The last gear of a waterproof RC steering servo, 100,000 a year, turns the steering arm with 0.58 N m at stall and 29 N of side load. In mm, with z from the servo's underside, it runs on a fixed 5.0 post that ends at z 31.2 and in a 6.05 bushing from z 35.0 to 37.5, passes an O-ring (5.8 x 1, in a 7.5 bore) up to z 38.75, and takes an arm with a 25-tooth spline, 5.9 over the tips, from z 39.4 to 43.4, held by a 3 mm screw. At 11.1 centres a 10-tooth pinion (module 0.6, 25 degrees, shift +0.2) drives it from z 27.55 at 2.7 to 1, under a wheel of 7.1 radius from z 32.7; a sensor shaft with flats 2.0 apart reaches z 33.6 through the post, and stop faces from z 32.8, starting at radius 4.5, lie 1.3 beyond the radial lines at ±95 degrees from the direction away from the pinion.

Wheel, shaft, spline and stop are one PA6 moulding, so no joint has to carry the torque. At the spline's root, round the screw's 2.5 mm pilot, the stall torque gives about 20 MPa of shear.

The wheel has 27 teeth and a 4.9 mm mesh. It is cored from below to leave a 1.54 mm rim under the teeth, a 1.6 mm web and a hub, which keeps the sections even. The hub is 7.6 mm, because the wheel above the pinion leaves only 4.0 mm of radius there.

A 5.06 mm bore takes the post, and a 6.0 mm journal runs in the bushing and O-ring. The sensor's shaft enters a slot with four light ribs: they take up the play on its flats but let it slide, so it carries little side load.

The lug is 2.6 mm wide to meet both stop faces at 95 degrees. It takes 0.58 / 0.00575 = 101 N.

The model, in build123d:

```python
"""Output gear."""

import math
from collections import namedtuple
from build123d import *

HEIGHT = 39.4
ROOT_R = 0.4
LEAD_IN = 0.3
FINE_LEAD_IN = 0.15
POST_PLAY = 0.06
SEAT_PLAY = 0.12
END_PLAY, HEADROOM, STAGE_GAP = 0.05, 0.15, 0.25  # along the axes: under a gear, over it, and between wheels that overlap
Mesh = namedtuple("Mesh", "module pinion wheel shift angle thinning")
MESH_4 = Mesh(0.6, 10, 27, 0.2, 25, 0.08)
ADDENDUM, TIP_CLEARANCE, ROOT_RISE = 0.95, 0.2, 0.35  # in modules, like the thinning, which the pinion's tooth gives to the wheel's
BACKLASH = 0.04  # the play of the bearings adds as much again
WHEEL_1_W, WHEEL_2_W, WHEEL_3_W, WHEEL_4_W = 0.9, 1.45, 3.1, 4.9
WHEEL_4_OVERHANG = 0.6
GEAR_1_Z = 24.7
GEAR_2_Z = GEAR_1_Z + WHEEL_1_W + STAGE_GAP
GEAR_3_Z = GEAR_2_Z + WHEEL_2_W + STAGE_GAP
WHEEL_4_Z = GEAR_3_Z - WHEEL_4_OVERHANG
WHEEL_3_Z = GEAR_3_Z + WHEEL_4_W + STAGE_GAP
TRAIN_TOP = WHEEL_3_Z + WHEEL_3_W
ROOF_Z = TRAIN_TOP + STAGE_GAP
SPLINE_TEETH, SPLINE_D, SPLINE_ROOT_D, SPLINE_H = 25, 5.9, 5.4, 4.0
ARM_PILOT_D, ARM_PILOT_DEPTH = 2.5, 8.5
JOURNAL_D, HUB_D, WEB_T, RIM_BORE = 6.0, 7.6, 1.6, 11.5
POST_D = 5.0
POST_TOP = 31.2
SOCKET_L, SOCKET_DEPTH, SOCKET_RIB_PITCH, RIB_GRIP, CRUSH_R = 3.6, 2.7, 1.4, 0.04, 0.3
BUSH_SKIRT_L = 1.05
LUG_W = 2.6
LUG_H = 2.3
LUG_R = 7.0
POT_FLATS = 2.0
UP = (Align.CENTER, Align.CENTER, Align.MIN)


def level(z):
    return Plane.XY.offset(z)


def tip_radius(mesh, wheel):
    return mesh.module * (ADDENDUM + (mesh.wheel / 2 - mesh.shift if wheel else mesh.pinion / 2 + mesh.shift))


def polar(radius, angle):
    return radius * math.cos(angle), radius * math.sin(angle)


def toothed(mesh, wheel, facing=0):
    """Involute outline with round roots. A pinion turns a tooth, a wheel a gap, toward the angle facing."""
    teeth, shift = (mesh.wheel, -mesh.shift) if wheel else (mesh.pinion, mesh.shift)
    alpha, step = math.radians(mesh.angle), 2 * math.pi / teeth
    base, tip = mesh.module * teeth / 2 * math.cos(alpha), tip_radius(mesh, wheel)
    root = tip - (2 * ADDENDUM + TIP_CLEARANCE) * mesh.module
    foot = root + ROOT_RISE * mesh.module
    thickness = math.pi / 2 + 2 * shift * math.tan(alpha) - (BACKLASH / mesh.module - mesh.thinning if wheel else mesh.thinning)

    def half_angle(radius):
        roll = math.acos(min(base / radius, 1))
        return thickness / teeth + math.tan(alpha) - alpha - math.tan(roll) + roll

    start = max(base, foot)
    radii = [start + (tip - start) * share for share in (0, 0.15, 0.4, 0.7, 1)]
    with BuildSketch() as outline:
        with BuildLine():
            for k in range(teeth):
                middle = math.radians(facing) + (k + wheel / 2) * step
                for side in (-1, 1):
                    Spline([polar(r, middle + side * half_angle(r)) for r in radii])
                    if foot < base:
                        Line(*[polar(r, middle + side * half_angle(r)) for r in (foot, base)])
                ThreePointArc([polar(tip, middle + side * half_angle(tip)) for side in (-1, 0, 1)])
                ThreePointArc(polar(foot, middle + half_angle(foot)), polar(root, middle + step / 2), polar(foot, middle + step - half_angle(foot)))
        make_face()
    return outline.sketch


def section(*corners):
    """Half section of a round feature about z, from (radius, z) corners."""
    with BuildSketch(Plane.XZ) as half:
        Polygon(*corners, align=None)
    return half.sketch


def bore(diameter, mouth, floor, lead_in=LEAD_IN):
    """Round hole from z = mouth to z = floor, with a lead-in at its mouth."""
    r, way = diameter / 2, math.copysign(1, floor - mouth)
    corners = [(0, mouth), (r + lead_in, mouth), (r, mouth + way * lead_in), (r, floor), (0, floor)]
    with BuildPart() as hole:
        revolve(section(*corners), Axis.Z)
    return hole.part


wheel_top, top, ceiling = GEAR_3_Z + WHEEL_4_W, HEIGHT + SPLINE_H, POST_TOP + END_PLAY
step = math.pi / SPLINE_TEETH
with BuildPart() as gear:
    # Wheel, cored from below, with hub, journal and stop lug
    extrude(level(WHEEL_4_Z) * toothed(MESH_4, True, 180), amount=wheel_top - WHEEL_4_Z)
    with Locations((0, 0, WHEEL_4_Z)):
        Cone(RIM_BORE / 2, RIM_BORE / 2 - 0.1, wheel_top - WEB_T - WHEEL_4_Z, align=UP, mode=Mode.SUBTRACT)
    hub, journal, shoulder = HUB_D / 2, JOURNAL_D / 2, ROOF_Z - BUSH_SKIRT_L - HEADROOM
    revolve(section(
        (0, WHEEL_4_Z), (hub - 0.1, WHEEL_4_Z), (hub, wheel_top - WEB_T), (hub, wheel_top), (hub - 0.05, shoulder),
        (journal, shoulder), (journal, HEIGHT - LEAD_IN), (SPLINE_D / 2 - 0.1, HEIGHT), (0, HEIGHT)), Axis.Z)
    fillet(gear.edges().filter_by(GeomType.CIRCLE).filter_by_position(Axis.Z, wheel_top - WEB_T - 0.01, wheel_top - WEB_T + 0.01), ROOT_R)
    with Locations((hub - 0.5, 0, wheel_top)):
        Box(LUG_R - hub + 0.5, LUG_W, LUG_H, align=(Align.MIN, Align.CENTER, Align.MIN))
    # Spline, with a lead-in for the arm
    with BuildSketch(level(HEIGHT - LEAD_IN)):
        with BuildLine():
            for k in range(2 * SPLINE_TEETH):
                ends = [((SPLINE_D, SPLINE_ROOT_D)[n % 2] / 2, n * step) for n in (k, k + 1)]
                Spline([polar(*end) for end in ends], tangents=[polar(1, angle + math.pi / 2) for _, angle in ends], tangent_scalars=(0.7, 0.7))
        make_face()
    extrude(amount=SPLINE_H + LEAD_IN)
    revolve(section((SPLINE_ROOT_D / 2 - 0.05, top), (journal + 0.1, top), (journal + 0.1, top - 0.4)), Axis.Z, mode=Mode.SUBTRACT)
    add(bore(ARM_PILOT_D, top, top - ARM_PILOT_DEPTH), mode=Mode.SUBTRACT)
    # Bore for the post, and a slot that turns the potentiometer's shaft but doesn't bear on it:
    # four light ribs take up the play across its flats, and it slides along them and lengthwise
    add(bore(POST_D + POST_PLAY, WHEEL_4_Z, ceiling, FINE_LEAD_IN), mode=Mode.SUBTRACT)
    with BuildSketch(level(ceiling)):
        RectangleRounded(POT_FLATS + 2 * SEAT_PLAY, SOCKET_L, ROOT_R)
        with GridLocations(POT_FLATS - RIB_GRIP + 2 * CRUSH_R, SOCKET_RIB_PITCH, 2, 2):
            Circle(CRUSH_R, mode=Mode.SUBTRACT)
    extrude(amount=SOCKET_DEPTH, mode=Mode.SUBTRACT)

result = gear.part
```
